We need the fixed base of a microscope stage's front-to-back drive. It hangs from the stage's right edge and carries a guide rail and a rack. Measure in mm from the optical axis at the stage's top: x right, y rear, z up.

- Stage: edge at x 92, underside at z −15, M4 threads at x 84, y −60, 15 and 90.
- Rail: 150 long, 9 wide, foot on x 108, centred at y −10, z −22; M4 threads at the centre and 60 either side.
- Rail's block: 50 long, 20 wide, from x 110 outward. It must stop after 77 of travel, centred on the rail.
- Rack: y 15 to 109, 6 wide, back on x 108, centred at z −7.5; M3 threads at y 30 and 95.

A plate holder slides past at z 0.3. Slides and a resting hand press down with 30 N at x 128. Expect spilled medium and 70% ethanol. Make 1,000 a year.

Rail and rack must run parallel beside a stage that offers only its underside as a seat. I mill an L-section from 6061-T6 bar and anodise it against medium and ethanol. The foot is 17 mm thick; the upright fills x 92.5 to 108. The 0.5 mm gap at the stage's edge leaves the underside as the only seat.

The 30 N pries about the foot's inner edge at x 76, so the screws pull 30 × 52 / 8 = 195 N, little for three M4.

A ledge 1.5 mm proud takes the rail's lower edge and sets it level; it clears the block by 0.5 mm. Two 3 mm pins pressed into this ledge stop the block. They stand 77 + 50 + 3 = 130 mm apart.

The rail's screw heads are sunk 25 mm, which leaves 7 mm under them and lets an M4 × 12 reach 5 mm into the rail. The top ends at z −1, 1.3 mm under the holder.

The model, in FreeCAD:

```python
"""Y base."""

import FreeCAD as App
import Part
from FreeCAD import Vector

PIN_HOLE = 2.97  # grips a 3 mm pin
STAGE_T = 15
STAGE = (-116, 92, -100, 127)
Y_BASE_SCREWS = [(84, y) for y in (-60, 15, 90)]
NEST = (-4, 10)
Y_TRAVEL = 77
Y_RAIL_X = 108
Y_RAIL_Z = -22
BLOCK_L = 50
Y_RAIL = (150, (-60, 0, 60))
Y_MID = -NEST[1]
Y_STOPS = [(Y_MID + s * (Y_TRAVEL + BLOCK_L + 3) / 2, Y_RAIL_Z - 7) for s in (1, -1)]
Y_RACK_SCREWS = (30, 95)
Y_RACK_Z = -7.5
DOWN = Vector(0, 0, -1)
RIGHT = Vector(1, 0, 0)
LEFT = Vector(-1, 0, 0)


def holes(d, depth, places, way, head=None):
    """Holes that go in from each place, against way; head: a counterbore's size and depth."""
    tools = []
    for place in places:
        tools.append(Part.makeCylinder(d / 2, depth, place, -way))
        if head:
            tools.append(Part.makeCylinder(head[0] / 2, head[1], place, -way))
    return tools


def block(x0, x1, y0, y1, z0, z1):
    return Part.makeBox(x1 - x0, y1 - y0, z1 - z0, Vector(x0, y0, z0))


body = block(76, Y_RAIL_X, -88, 112, -32, -1)
ledge = block(76, Y_RAIL_X + 1.5, -88, 112, -32, Y_RAIL_Z - 4.5)  # the ledge that sets the rail level
body = body.fuse(ledge).removeSplitter()
body = body.cut(block(70, STAGE[1] + 0.5, -90, 115, -STAGE_T, 0))

tools = holes(4.5, 17, [Vector(x, y, -32) for x, y in Y_BASE_SCREWS], DOWN, (8, 8))
tools += holes(4.5, 32, [Vector(76, Y_MID + y, Y_RAIL_Z) for y in Y_RAIL[1]], LEFT, (8, 25))
tools += holes(3.4, 16, [Vector(STAGE[1] + 0.5, y, Y_RACK_Z) for y in Y_RACK_SCREWS], LEFT, (6, 7.5))
tools += holes(PIN_HOLE, 9.5, [Vector(Y_RAIL_X + 1.5, y, z) for y, z in Y_STOPS], RIGHT)
for tool in tools:
    body = body.cut(tool)

result = body.removeSplitter()
Part.show(result)
```
